- A turret turns 160° either way and winds a bundle of leads round its four corners. This part stops the bundle from kinking at a corner.
- The bundle is a braided sleeve of 8.8 mm. Its leads want a bend of about 12 mm radius at the centreline.
- It sits against the outer face of an upright 3 mm plate, at a 4.3 mm hole with an M4 thread behind.
- The bundle runs level, at the height of that hole. The turret's base plate lies 8 mm below.
- Pull in the bundle: up to 8 N, so a right-angle bend presses with about 11 N.
- Four a year.

The bundle only ever touches the outer side, so half a spool is enough, with its flat back on the plate. The waist has 8 mm radius; with half the sleeve added, the leads bend at 12.4 mm.

The rims rise to 9.5 mm radius, which gives a groove 1.5 mm deep that keeps the bundle at its height. At 12 mm tall the shoe stands 2 mm clear of the base plate.

One M4 button screw goes through the middle. Its head sits on a 3 mm floor, in a slot 8.2 mm wide and 2.5 mm high under the groove, where the sleeve can't rub on it. The screw slides in from the top of the shoe, and the two go on together; a 2.5 mm key turns the screw through a 3.2 mm hole in the crown.

A plain counterbore would be simpler, but its mouth would take the waist away for 31° either side of its crown, and the sleeve would turn the last third of a right-angle bend over a sharp edge and not on the 8 mm radius. The key hole's mouth is countersunk to blunt its edge, and is about 4 mm across along the groove. The sleeve is twice as wide and bridges it, and can sink in by 0.24 mm at most.

I print it solid in PETG, standing on its lower end, in fine layers, because the sleeve slides on it. The layers then run the way the sleeve slides, and the slot needs no support. 11 N is nothing for this section: over the slot the crown is a bridge of 8.2 mm span and 2.5 mm thick, and the load bends it with about 3 MPa.

The model, in build123d:

```python
"""Lead shoe. Half a waisted spool: the bundle bends round it at a corner of the turret. Its flat back lies on the upright plate at z = 0, with the screw hole at the origin; z points out of the plate and y points up."""

from build123d import *

M4 = 4.3
M4_HEAD = 8.2
HEAD_ROOM, KEY = 2.5, 3.2  # height of the button head's slot, and the hole for its key
SHOE = (8, 9.5, 12, 3)
BASE = (Align.CENTER, Align.CENTER, Align.MIN)

waist, rim, height, floor = SHOE
with BuildPart() as shoe:
    with BuildSketch():
        Polygon((0, -height / 2), (rim, -height / 2), (waist, -2), (waist, 2), (rim, height / 2), (0, height / 2), align=None)
    revolve(axis=Axis.Y)
    split(bisect_by=Plane.XY)
    for width, z, depth in ((M4, 0, floor), (M4_HEAD, floor, HEAD_ROOM)):  # the screw slides in from the top
        with BuildSketch(Plane.XY.offset(z)):
            with Locations((0, height / 2)):
                SlotCenterToCenter(height, width, rotation=90)
        extrude(amount=depth, mode=Mode.SUBTRACT)
    Cylinder(KEY / 2, rim, align=BASE, mode=Mode.SUBTRACT)
    with Locations((0, 0, waist - 0.6)):  # blunts the key hole's edge
        Cone(KEY / 2, KEY / 2 + 1, 1, align=BASE, mode=Mode.SUBTRACT)

result = shoe.part
```
